This beam carries a robot's hand from one side and is the oil-tight case of its two drives. Datum: wrist centre, x toward the elbow, z along the tilt axis; the beam lies below.

- Forearm: rests on z -32, x 202 to 277; M8 threads at x 214 and 248, y ±57; 6 mm dowels at x 231, y ±57.
- Hand: a bench-built gear unit drops in from above, spigot 108 in diameter, its 126 flange on z -66, held by eight M4 screws on a 116.5 circle, the first 22.5 degrees off x. Its gears reach z -112, 105 across down to -85 and 97 below. The hand swings above z -60, within 90 of the axis there, widening evenly to 100 at z -40 and 103 at z -32.
- Two pinions along x, at y 31, z -92 and y -31, z -95.5: ball bearings 32 x 20 ending at x 80, needles 26 x 16 from x 67 down to 51, ring nuts M36x1.5 and 37 x 12 bearings near the mouth.
- Motor plates on x 277, spigots 34, 26 above each pinion. Each plate has two M4 screws, 35 below its spigot's centre and 21.5 to either side; the motor's four M5 screws, on a 70 circle at 45 degrees, pass through it.

Pinion thrust 3.2 kN; hand torque 110 N m. Tooth contact must be inspectable. 200 a year.

A closed case with hollows inside and 200 a year point to sand casting. I use A356, since the weight hangs far out on the arm, core the inside, and machine it from five sides.

The beam is about 340 mm long, 142 mm wide at the motors and 127 mm at its rounded nose. The nose stays closed underneath, because the gear unit comes in from above, so the oil needs no lid there. A stepped 108 mm bore takes it.

Each pinion's seats are bored in one line from the motor end. They lie up to about 230 mm deep, which is the hard part of the job, but one line keeps them true to each other. The ring nuts' threads stay near the mouth, with spacer tubes between.

Four M8 bolts come up from below through deep counterbores. At 20 mm deep, the one at x 248, y -57 would leave only 1.5 mm of wall to the 37 mm bearing seat beside it, which is too thin to trust with oil in a sand casting. So the counterbores are 17 mm deep: that leaves 2.8 mm, and 90 mm bolts still reach 16 mm into the forearm. The core's opening sits mostly under the forearm and gets a 38 mm plug. A 14 mm hole in the side shows the teeth. Filler, sight glass, drain and vent are tapped into the walls.

The model, in CadQuery:

```python
"""Wrist beam."""

import math
import cadquery as cq


class Holes:
    """Like holes in the face that looks toward way and lies at level; at gives their other two coordinates."""

    def __init__(self, kind, size, way, level, at, depth, through=False, sink=0, pitch=0):
        self.kind = kind  # tap, clear, ream or drill
        self.size = size
        self.way = way
        self.level = level
        self.at = at
        self.depth = depth
        self.through = through
        self.sink = sink  # depth of the counterbore
        self.pitch = pitch  # of a fine thread


class Bore:
    """A stepped bore: (diameter, depth from the mouth) for each step. Diameters in fits are seats with a lead-in."""

    def __init__(self, way, level, at, steps, fits=()):
        self.way = way
        self.level = level
        self.at = at
        self.steps = steps
        self.fits = fits


class Flat:
    """A milled face at level: all that stands up to high above it, within a rounded rectangle, is cut away."""

    def __init__(self, way, level, at, size, corner=10, high=4):
        self.way = way
        self.level = level
        self.at = at
        self.size = size
        self.corner = corner
        self.high = high


def polar(r, degrees):
    return r * math.cos(math.radians(degrees)), r * math.sin(math.radians(degrees))


def circle(d, count, first=0):
    return [polar(d / 2, first + 360 * k / count) for k in range(count)]


def zero_mark(way, level, at):
    """A drilled witness mark. The two marks of a joint meet at its zero, which tells the encoder its turn."""
    return Holes("drill", 2, way, level, [at], 2)


def spot_face(h):
    """The milled seat round a hole in a cast wall."""
    return Flat(h.way, h.level, h.at[0], (h.size + 9,) * 2, (h.size + 9) / 2, 5)


def grid(us, vs):
    return [(u, v) for u in us for v in vs]


PITCH = {3: 0.5, 4: 0.7, 5: 0.8, 6: 1, 8: 1.25, 10: 1.5, 12: 1.75, 14: 2, 16: 2}
CLEAR = {3: 3.4, 4: 4.5, 5: 5.5, 6: 6.6, 8: 9, 10: 11, 12: 13.5, 14: 15.5, 16: 18}
COUNTERBORE = {3: 6.5, 4: 8, 5: 10, 6: 11, 8: 15, 10: 18, 12: 20, 14: 24}
DRILL_POINT = 0.3  # in diameters
REAM_STOCK = (0.2, 0.5)  # to 13 mm, and over
WAYS = {"+X": (1, 0, 0), "-X": (-1, 0, 0), "+Y": (0, 1, 0), "-Y": (0, -1, 0), "+Z": (0, 0, 1), "-Z": (0, 0, -1)}
STOCK = 3  # on cast faces that are machined
DRAFT = 1.5
LEAD_IN = 0.5
EASY = 0.02
SHIM = 0.5
SPUR_GAP = 1 * (20 + 32) / 2  # module, and the teeth of pinion and wheel
SPUR_POCKET = 16
WHEEL_POCKET_D = 38
PLATE_SPIGOT_D = 34
PINION_BEARING, SHAFT_BEARING = (12, 32, 10), (12, 37, 12)  # the 6301 floats, and only steadies the far end of a wrist shaft
PAIR = 2 * PINION_BEARING[2]
NEEDLE_BEARING, NEEDLE_AT = (20, 26, 16), 13  # HK 2016, so far ahead of the pair; the teeth pass through it
SHAFT_SEAT, PINION_SEAT = SHAFT_BEARING[1] + EASY, PINION_BEARING[1]
WRIST_DEPTH = 197
RING_NUT_D = 36
RING_NUT_PITCH = 1.5
RING_NUT_HIGH = 8.5
SPACER_LONG = 136  # a tube brings each wrist pinion's ring nut up to the mouth of its bore
HYPOID_OFFSET, HYPOID_D = 31, 16  # the pinion's offset and pitch diameter
SMALL_SCREWS = circle(70, 4, 45)
PLATE_HOLES = grid([35], (-21.5, 21.5))


def pinion_seat(way, level, shaft, deep, spacer):
    """One line of bores: the rear bearing's seat, the ring nut's thread, the room for a spacer tube, the seats of the pair and the needle bearing, and the way for the pinion."""
    thread = deep - PAIR - spacer - RING_NUT_HIGH - 1
    rear = [(WHEEL_POCKET_D, SPUR_POCKET), (SHAFT_SEAT, thread)]
    _, cup, wide = NEEDLE_BEARING
    front = [(PINION_SEAT, deep + SHIM), (cup, deep + NEEDLE_AT + wide + 2), (cup - 0.5, deep + 46)]
    return [Bore(way, level, shaft, [*rear, (RING_NUT_D - RING_NUT_PITCH, deep - PAIR - 4), *front]),
            Holes("tap", RING_NUT_D, way, level - thread * sum(WAYS[way]), [shaft], RING_NUT_HIGH + 1.5, True, pitch=RING_NUT_PITCH)]


def motor_seat(way, level, motor, shaft):
    """The pocket that takes the motor plate's spigot, the room for the pinion's nut, and the threads for motor and plate."""
    toward = math.copysign(1, shaft[1] - motor[1])
    return [Bore(way, level, motor, [(PLATE_SPIGOT_D, 4), (26, SPUR_POCKET)], (PLATE_SPIGOT_D,)),
            Holes("drill", 12, way, level - SPUR_POCKET * sum(WAYS[way]), [motor], 6),
            *[Holes("tap", d, way, level, [(motor[0] + v, motor[1] + toward * u) for u, v in at], deep)
              for d, at, deep in ((5, SMALL_SCREWS, 15), (4, PLATE_HOLES, 11))]]


KEEL = -123
LAP_Z = -32
BEAM_END = 277
LAP_BOLTS, LAP_DOWELS = grid((214, 248), (-57, 57)), grid([231], (-57, 57))
BEAM_MID, DECK_Z, BEAM_NOSE_D = -84, -66, 126
BEAM_NOSE = (BEAM_NOSE_D / 2 + 0.5, -118, -34, 28, 14)  # its section is swept round J5, the tilt axis; the J6 ring gear, which reaches down to z -112, sets its underside
BEAM_ROWS = [(0, *BEAM_NOSE), (10, *BEAM_NOSE), (95, 64, -120, -33, 18, 14), (145, 68, -121, -32, 22, 14), (195, 71, KEEL, -29, 30, 12), (BEAM_END + STOCK, 71, KEEL, -29, 30, 4)]
SWING = [(0, DECK_Z + STOCK), (90, DECK_Z + STOCK, 8), (112, -23), (0, -23)]  # the hollow in which the wrist's ring swings round
BEAM_ROOM = [(116, 57, -113, -46, 15, 10), (140, 59, -114, -41, 18, 14), (190, 45, -116, -40, 8, 8), (232, 45, -116, -40, 8, 8)]
BEAM_PRINT_AT, CORE_PLUG_D = (212, 0), 38  # the core's print, under the lap
J5_PITCH, J6_PITCH = -84, -103.5  # the ring gears face each other, and each pinion's tips clear the other ring's by 1.1
J5_SHAFT_AT, J6_SHAFT_AT = (HYPOID_OFFSET, J5_PITCH - HYPOID_D / 2), (-HYPOID_OFFSET, J6_PITCH + HYPOID_D / 2)
BEAM_WAYS = [(J5_SHAFT_AT, 20), (J6_SHAFT_AT, 20), ((0, -92), 14)]  # cored for the pinions and for the oil
SUMP_D = 108
SUMP = Bore("+Z", DECK_Z, (0, 0), [(SUMP_D, 31), (99, 43), (80, 47)], (SUMP_D,))
J5_CAP_HOLES = circle(116.5, 8, 22.5)
LAP_HOLES = Holes("clear", 8, "-Z", KEEL, LAP_BOLTS, LAP_Z - KEEL, True, 17)  # the counterbores leave 2.8 of wall to the nearest bearing seat
WRIST_SEATS = [pinion_seat("+X", BEAM_END, at, WRIST_DEPTH, SPACER_LONG) for at in (J5_SHAFT_AT, J6_SHAFT_AT)]
BEAM_GLASS, BEAM_FILLER = Holes("tap", 20, "+Y", 67, [(172, -66)], 21, True, pitch=1.5), Holes("tap", 8, "+Y", 65, [(128, -76)], 9, True, pitch=1)
BEAM_VENT, BEAM_DRAIN = Holes("tap", 5, "+Y", 69, [(198, -52)], 25, True), Holes("tap", 8, "-Z", -121, [(136, 0)], 8, True, pitch=1)
BEAM_SIDE_HOLE, BEAM_MARK = Holes("tap", 5, "-Y", -66, [(267, -100)], 7.5), zero_mark("+Y", BEAM_NOSE_D / 2, (0, DECK_Z - 5))
SIDE_COVER_Y = 62
SIDE_COVER_SCREWS = [(77, -90), (86, -102), (23, -82)]
BEAM_CUTS = [
    Flat("+Z", LAP_Z, (238, 0), (96, 166)),
    Holes("ream", 6, "+Z", LAP_Z, LAP_DOWELS, 8),
    Bore("+Z", LAP_Z, BEAM_PRINT_AT, [(CORE_PLUG_D, 10)], (CORE_PLUG_D,)),
    Flat("+Z", DECK_Z, (0, 0), (130, 130), 65),
    SUMP,
    Holes("tap", 4, "+Z", DECK_Z, J5_CAP_HOLES, 9.5),
    BEAM_MARK,
    LAP_HOLES,
    Flat("+X", BEAM_END, (0, -76), (152, 102)),
    *[cut for y, z in (J5_SHAFT_AT, J6_SHAFT_AT) for cut in motor_seat("+X", BEAM_END, (y, z + SPUR_GAP), (y, z))],
    *[cut for h in (BEAM_GLASS, BEAM_FILLER, BEAM_VENT, BEAM_DRAIN, BEAM_SIDE_HOLE) for cut in (spot_face(h), h)],
    Flat("-Y", -SIDE_COVER_Y, (57, -95), (86, 56), 6, 6),
    Holes("drill", 14, "-Y", -SIDE_COVER_Y, [(38, -87)], 38, True),
    Holes("tap", 4, "-Y", -SIDE_COVER_Y, SIDE_COVER_SCREWS, 6),
]


def mouth(way, level, at):
    """The plane on a face that looks toward way; its x runs along the first of the other two axes."""
    k = "XYZ".index(way[1])
    return cq.Plane((*at[:k], level, *at[k:]), (0, 1, 0) if way[1] == "X" else (1, 0, 0), WAYS[way])


def rounded(workplane, points):
    """A closed outline through (u, v) or (u, v, corner radius)."""
    corners = []
    for k, point in enumerate(points):
        here, back, ahead = (cq.Vector(*p[:2]) for p in (point, points[k - 1], points[(k + 1) % len(points)]))
        a, b = (back - here).normalized(), (ahead - here).normalized()
        r, half = point[2] if len(point) > 2 else 0, math.acos(a.dot(b)) / 2
        reach = r / math.tan(half)
        places = (here + a * reach, here + (a + b).normalized() * (r / math.sin(half) - r), here + b * reach)
        corners.append((*(p.toTuple()[:2] for p in places), r))
    outline = workplane.moveTo(*corners[-1][2])
    for start, middle, end, r in corners:
        outline = outline.lineTo(*start)
        if r:
            outline = outline.threePointArc(middle, end)
    return outline.close()


def hole_section(h):
    """Half a hole as (radius, depth), from its mouth down."""
    r = (CLEAR[h.size] if h.kind == "clear" else h.size) / 2
    points = [(r, 0), (r, h.depth)]
    if h.sink:
        points[:1] = [(COUNTERBORE[h.size] / 2, 0), (COUNTERBORE[h.size] / 2, h.sink), (r, h.sink)]
    if h.kind == "tap" and not h.through:
        pitch = h.pitch or PITCH[h.size]
        core, deep = h.size - pitch, h.depth + 2 * pitch
        return points + [(core / 2, h.depth), (core / 2, deep), (0, deep + DRILL_POINT * core)]
    if h.kind == "ream":
        core = h.size - REAM_STOCK[h.size > 13]
        return points + [(core / 2, h.depth), (0, h.depth + DRILL_POINT * core)]
    return points + [(0, h.depth + 2 * DRILL_POINT * r * (not h.through))]


def bore_section(b):
    """Half a bore as (radius, depth)."""
    points, top = [], 0
    for d, deep in b.steps:
        r = d / 2
        points += [(r + LEAD_IN, top), (r, top + LEAD_IN)] if d in b.fits else [(r, top)]
        points.append((r, deep))
        top = deep
    return points + [(0, top)]


def sink(section, planes):
    """The section, revolved about the normal of each plane."""
    tool = (
        cq.Workplane("XZ")
        .polyline([(0, 0)] + [(r, -deep) for r, deep in section])
        .close()
        .revolve(360, (0, 0, 0), (0, 1, 0))
        .val()
    )
    return cq.Workplane("XY").newObject([tool.moved(cq.Location(plane)) for plane in planes])


def machine(body, cuts):
    """Mills the faces, and bores, drills and taps the holes, of the body."""
    for cut in cuts:
        if isinstance(cut, Holes):
            tool = sink(hole_section(cut), [mouth(cut.way, cut.level, at) for at in cut.at])
        elif isinstance(cut, Bore):
            tool = sink(bore_section(cut), [mouth(cut.way, cut.level, cut.at)])
        else:
            area = cq.Workplane(mouth(cut.way, cut.level, cut.at))
            if max(cut.size) == 2 * cut.corner:
                tool = area.circle(cut.corner).extrude(cut.high)
            else:
                tool = area.rect(*cut.size).extrude(cut.high).edges("|" + cut.way[1]).fillet(cut.corner)
        body = body.cut(tool)
    return body


def row_at(rows, x):
    """The row at x, on curves that pass through the given rows and never overshoot them."""
    rates = [[(v - u) / (b[0] - a[0]) for u, v in zip(a, b)] for a, b in zip(rows, rows[1:])]
    slopes = [rates[0], *([2 * p * q / (p + q) if p * q > 0 else 0 for p, q in zip(a, b)] for a, b in zip(rates, rates[1:])), rates[-1]]
    k = max(k for k in range(len(rates)) if rows[k][0] <= x)
    h = rows[k + 1][0] - rows[k][0]
    t = (x - rows[k][0]) / h
    return [(1 + 2 * t) * (1 - t) ** 2 * a + t * (1 - t) ** 2 * h * p + t * t * (3 - 2 * t) * b + t * t * (t - 1) * h * q
            for a, b, p, q in zip(rows[k], rows[k + 1], slopes[k], slopes[k + 1])]


def link_side(row, mid):
    """One side of a link's section at one row, drafted from the height mid."""
    (_, half, z0, z1, r0, r1), slope = row, math.tan(math.radians(DRAFT))
    return [(half - slope * (mid - z0), z0, r0), (half, mid, 0), (half - slope * (z1 - mid), z1, r1)]


def link(rows, mid):
    """A smooth body through rows."""
    start, end = rows[0][0], rows[-1][0]
    count = max(round((end - start) / 22), 14)
    sections = []
    for k in range(count + 1):
        row = row_at(rows, start + (end - start) * k / count)
        side = link_side(row, mid)
        points = side + [(-y, z, r) for y, z, r in side[::-1]]
        sections.append(rounded(cq.Workplane("YZ", origin=(row[0], 0, 0)), points).val())
    return cq.Workplane(obj=cq.Solid.makeLoft(sections))


def wrist_beam_casting():
    _, _, z0, z1, _, _ = BEAM_ROWS[0]
    nose = rounded(
        cq.Workplane("YZ"), [(0, z0), *link_side(BEAM_ROWS[0], BEAM_MID), (0, z1)]
    ).revolve(180, (0, 0, 0), (0, 1, 0))
    swing = (
        rounded(cq.Workplane("XZ"), SWING)
        .revolve(360, (0, 0, 0), (0, 1, 0))
        .rotate((0, 0, 0), (0, 0, 1), 180)
    )
    beam = link(BEAM_ROWS, BEAM_MID).union(nose).cut(swing).cut(link(BEAM_ROOM, BEAM_MID))
    for at, d in BEAM_WAYS:
        beam = beam.cut(
            cq.Workplane("YZ", origin=(20, 0, 0)).moveTo(*at).circle(d / 2).extrude(BEAM_ROOM[0][0] + 4 - 20)
        )
    core_print = cq.Workplane("XY", origin=(*BEAM_PRINT_AT, LAP_Z - 18)).circle(32 / 2).extrude(30)
    return beam.cut(core_print)


casting = wrist_beam_casting()
cuts = [*BEAM_CUTS, *WRIST_SEATS[0], *WRIST_SEATS[1]]

result = machine(casting, cuts)
```
